We need 30,000 a year of the rear housing of a 40 mm square servo motor. It covers the brake and holds the rear bearing. Datum: front face, distances rearward, angles from the lead side toward the top.

- Front: spigot 35.96 x 7 mm, with an O-ring 36.5 mm outside, centred at 4.3 mm. Lead grommet 5.8 mm wide, reaching 2.3 mm.
- Brake: 34 mm diameter, ends at 34.8 mm.
- Bearing: 19 x 6 mm, rear face at 43.5 mm. A 29 x 2 mm keeper clamps it from the front; three M2 flat-head screws come from behind, 24 mm circle, from 0°.
- Tie bolts: M3, 44 mm circle, 135° and 315°; 5.5 mm heads seat at 34.5 mm.
- Rear face at 45 mm: M3 cap screws in 4.2 mm sleeves sunk 0.4 mm, 36 mm circle, 120° and 300°; three M2 encoder screws, 24 mm circle, from 60°; 1.5 mm pegs at radius 13.75 mm, 90° and 210°.
- Corners at 45° and 225° relieved 8 mm.

Bearing load: 18 N radial, 80 N rearward. 90 °C, IP55.

The bearing must run true to the front register, so I bore both in one chucking. The brake room and both end faces are turned too, from a die casting in A380, with only 0.7° of outside draft to save wall: beside the 35 mm brake room about 2 mm remains at the flats and 1.3 mm at the relieved corners.

The bearing rests on a 1.5 mm lip with a 16 mm hole. Its 80 N shears the lip at 80/(π × 19 × 1.5) = 0.9 N/mm². The pocket is 0.15 mm shallower than the bearing, so the keeper clamps the ring before it touches the wall. Its three M2 screws load the lip far more than the shaft does, with up to about 1 kN each. Together with the 80 N that is 3,080/(π × 19 × 1.5) = 34 N/mm² in shear, where A380 bears about 190. At a lever of 0.75 mm it bends the lip's root with 6 × 3,080 × 0.75/(π × 19 × 1.5²) = 103 N/mm², under the yield of about 160.

The mouth is opened to 36.7 mm for 2.5 mm. The O-ring therefore passes the grommet's notch untouched and only then meets a cone that squeezes it into the 36 mm bore.

Six pockets inside leave 3 mm of end wall and keep it even for casting. The tie-bolt heads drop into 5.8 mm counterbores from the rear. These leave about 1 mm of outer skin. The thinnest place is the mouth, with about 0.9 mm at the relieved corners.

The model, in CadQuery:

```python
"""Brake housing.

z = 0 is the front face and the rear lies toward -z; x points to the lead side, y to the top.
The constants that begin with Z_ count from the motor's mounting face, 69.5 mm ahead of the front face."""

from math import cos, radians, sin, tan
import cadquery as cq

SIDE = 40
CORNER_R = 2.5
RELIEF, RELIEF_R, RELIEF_EDGE_R = 8, 5.5, 1  # two opposite corners make way for the flange screws
BRACKET_L = 9
FRAME_L = 55
PLATE_L = 5.5
HOUSING_L = 45
Z_FRAME = -BRACKET_L
Z_PLATE = Z_FRAME - FRAME_L
Z_HOUSING = Z_PLATE - PLATE_L
STOCK = 0.5  # on faces that are turned
DRAFT_IN = 3
HOUSING_DRAFT = 0.7
LEAD_IN = 0.3
SWING = 58  # a diameter that clears the corners
PITCH = {2: 0.4, 2.5: 0.45, 3: 0.5}
CLEAR = {2: 2.2, 2.5: 2.7, 3: 3.4}
TIE_CIRCLE = 44
TIE_ANGLE = 135
TIE_M = 3
TIE_L = 100
TIE_GRIP = 5
TIE_HEAD_D = 5.8
Z_TIE = Z_FRAME + TIE_GRIP - TIE_L
REAR_SPIGOT_D = 36
REAR_SPIGOT_L = 7
REAR_BEARING = (6, 19, 6, 10.2)  # 626
BRAKE_ROOM_D, BRAKE_ROOM_L, KEEPER_ROOM_D, LIP_T, LIP_D = 35, 35.5, 30, 1.5, 16
MOUTH_D, MOUTH_L, MOUTH_CONE = 36.7, 2.5, 0.8  # the O-ring passes the grommet's notch untouched, and only then meets the cone
KEEPER_NIP = 0.15
KEEPER_M = 2
KEEPER_SINK_D = 4.7
END_FLOOR = -HOUSING_L + LIP_T + REAR_BEARING[2] - KEEPER_NIP
END_CIRCLE, POCKET_R, POCKET_W, POCKET_L, POCKET_FLOOR = 24, 13.2, 3.6, 6.6, -HOUSING_L + 3
SUPPORT_WALL = 1.5
SUPPORT_ANGLE = 60
BOARD_M = 2
PEG_HOLE = 1.6
PEG_L = 1.2
PEG_ANGLES = (90, 210)
BOARD_D = 29
PEG_R = (BOARD_D - SUPPORT_WALL) / 2
CAP_CIRCLE = 36
CAP_ANGLE = 120
CAP_M = 3
STOP_SEAT_D = 4.4
STOP_SEAT = 0.4
Z_BRAKE_WIRES = -70.3
BRAKE_SLOT_W = 3
BRAKE_SLOT_L = 5.8


def polar(radius, angle):
    return radius * cos(radians(angle)), radius * sin(radians(angle))


def circle_of(diameter, count, angle=0):
    return [polar(diameter / 2, angle + k * 360 / count) for k in range(count)]


TIES = circle_of(TIE_CIRCLE, 2, TIE_ANGLE)
CAP_SCREWS = circle_of(CAP_CIRCLE, 2, CAP_ANGLE)
KEEPER_SCREWS = circle_of(END_CIRCLE, 3)
BOARD_SCREWS = circle_of(END_CIRCLE, 3, SUPPORT_ANGLE)
PEGS = [polar(PEG_R, a) for a in PEG_ANGLES]
CAP_TAP = (6.8, 7.6)
BOARD_TAP = (4, 4.7)


def outline(z=0, inset=0):
    """The body's cross-section, set in from the 40 mm square."""
    half = SIDE / 2 - inset
    step = half - RELIEF
    corner = SIDE / 2 - CORNER_R
    relief = SIDE / 2 - RELIEF + RELIEF_R
    outer = SIDE / 2 - RELIEF_EDGE_R
    inner = outer - RELIEF
    return (
        cq.Workplane("XY", origin=(0, 0, z))
        .moveTo(-inner, -half)
        .lineTo(corner, -half)
        .tangentArcPoint((half, -corner), relative=False)
        .lineTo(half, inner)
        .tangentArcPoint((outer, step), relative=False)
        .lineTo(relief, step)
        .tangentArcPoint((step, relief), relative=False)
        .lineTo(step, outer)
        .tangentArcPoint((inner, half), relative=False)
        .lineTo(-corner, half)
        .tangentArcPoint((-half, corner), relative=False)
        .lineTo(-half, -inner)
        .tangentArcPoint((-outer, -step), relative=False)
        .lineTo(-relief, -step)
        .tangentArcPoint((-step, -relief), relative=False)
        .lineTo(-step, -outer)
        .tangentArcPoint((-inner, -half), relative=False)
        .close()
        .val()
    )


def revolved(*points):
    """Points (diameter, z) of a piece or a cut that is revolved about z."""
    return (
        cq.Workplane("XZ")
        .polyline([(d / 2, z) for d, z in points])
        .close()
        .revolve(360, (0, 0, 0), (0, 1, 0))
    )


def discs(z, diameter, length, places):
    return cq.Workplane("XY", origin=(0, 0, z)).pushPoints(places).circle(diameter / 2).extrude(length)


def tapped(size, depths):
    """A blind tapped hole that runs up from z = 0, with its drill point."""
    thread, drill = depths
    core = size - PITCH[size]
    return revolved((0, -1), (size, -1), (size, thread), (core, thread), (core, drill), (0, drill + core / 2 / tan(radians(70))))


# drafted body, with stock at both ends
body_l = HOUSING_L + 2 * STOCK
housing = cq.Workplane(
    obj=cq.Solid.makeLoft([outline(STOCK), outline(STOCK - body_l, body_l * tan(radians(HOUSING_DRAFT)))])
)

# seam face, register, room of the brake and bearing seat
seat, lip, spigot = REAR_BEARING[1], -HOUSING_L + LIP_T, -REAR_SPIGOT_L - 0.5
housing = housing.cut(
    revolved((SWING, 2), (SWING, 0), (MOUTH_D + LEAD_IN, 0), (MOUTH_D, -LEAD_IN), (MOUTH_D, -MOUTH_L), (REAR_SPIGOT_D, -MOUTH_L - MOUTH_CONE),
             (REAR_SPIGOT_D, spigot), (BRAKE_ROOM_D, spigot - 0.5), (BRAKE_ROOM_D, -BRAKE_ROOM_L),
             (KEEPER_ROOM_D, -BRAKE_ROOM_L), (KEEPER_ROOM_D, END_FLOOR), (seat + 2 * LEAD_IN, END_FLOOR), (seat, END_FLOOR - LEAD_IN), (seat, lip), (LIP_D, lip),
             (LIP_D, -HOUSING_L), (SWING, -HOUSING_L), (SWING, -HOUSING_L - 2), (0, -HOUSING_L - 2), (0, 2))
)

# pockets keep the end wall even
pocket_top = STOCK - BRAKE_ROOM_L
pocket_depth = pocket_top - POCKET_FLOOR
narrowing = 2 * pocket_depth * tan(radians(DRAFT_IN + 1))
pocket = (
    cq.Workplane("XY", origin=(POCKET_R, 0, pocket_top))
    .slot2D(POCKET_L, POCKET_W, 90)
    .workplane(offset=-pocket_depth)
    .slot2D(POCKET_L - narrowing, POCKET_W - narrowing, 90)
    .loft()
)
for k in range(6):
    housing = housing.cut(pocket.rotate((0, 0, 0), (0, 0, 1), 30 + 60 * k))

housing = (
    housing
    .cut(discs(0, CLEAR[TIE_M], -HOUSING_L, TIES))
    .cut(discs(Z_TIE - Z_HOUSING, TIE_HEAD_D, -HOUSING_L, TIES))
    .cut(discs(-HOUSING_L, STOP_SEAT_D, STOP_SEAT, CAP_SCREWS))
    .cut(discs(-HOUSING_L, PEG_HOLE, PEG_L + 0.3, PEGS))
)
for x, y in CAP_SCREWS:
    housing = housing.cut(tapped(CAP_M, CAP_TAP).translate((x, y, -HOUSING_L)))
for x, y in BOARD_SCREWS:
    housing = housing.cut(tapped(BOARD_M, BOARD_TAP).translate((x, y, -HOUSING_L)))

rear = cq.Workplane(cq.Plane(origin=(0, 0, -HOUSING_L), xDir=(1, 0, 0), normal=(0, 0, -1)))
housing = (
    housing.copyWorkplane(rear)
    .pushPoints([(x, -y) for x, y in KEEPER_SCREWS])
    .cskHole(CLEAR[KEEPER_M], KEEPER_SINK_D, 90, depth=END_FLOOR + HOUSING_L)
)

housing = housing.cut(
    cq.Workplane("XY", origin=(SIDE / 2, 0, Z_BRAKE_WIRES - Z_HOUSING - BRAKE_SLOT_W / 2))
    .box(SIDE / 4, BRAKE_SLOT_L, SIDE / 4, centered=(True, True, False))
)

result = housing
```
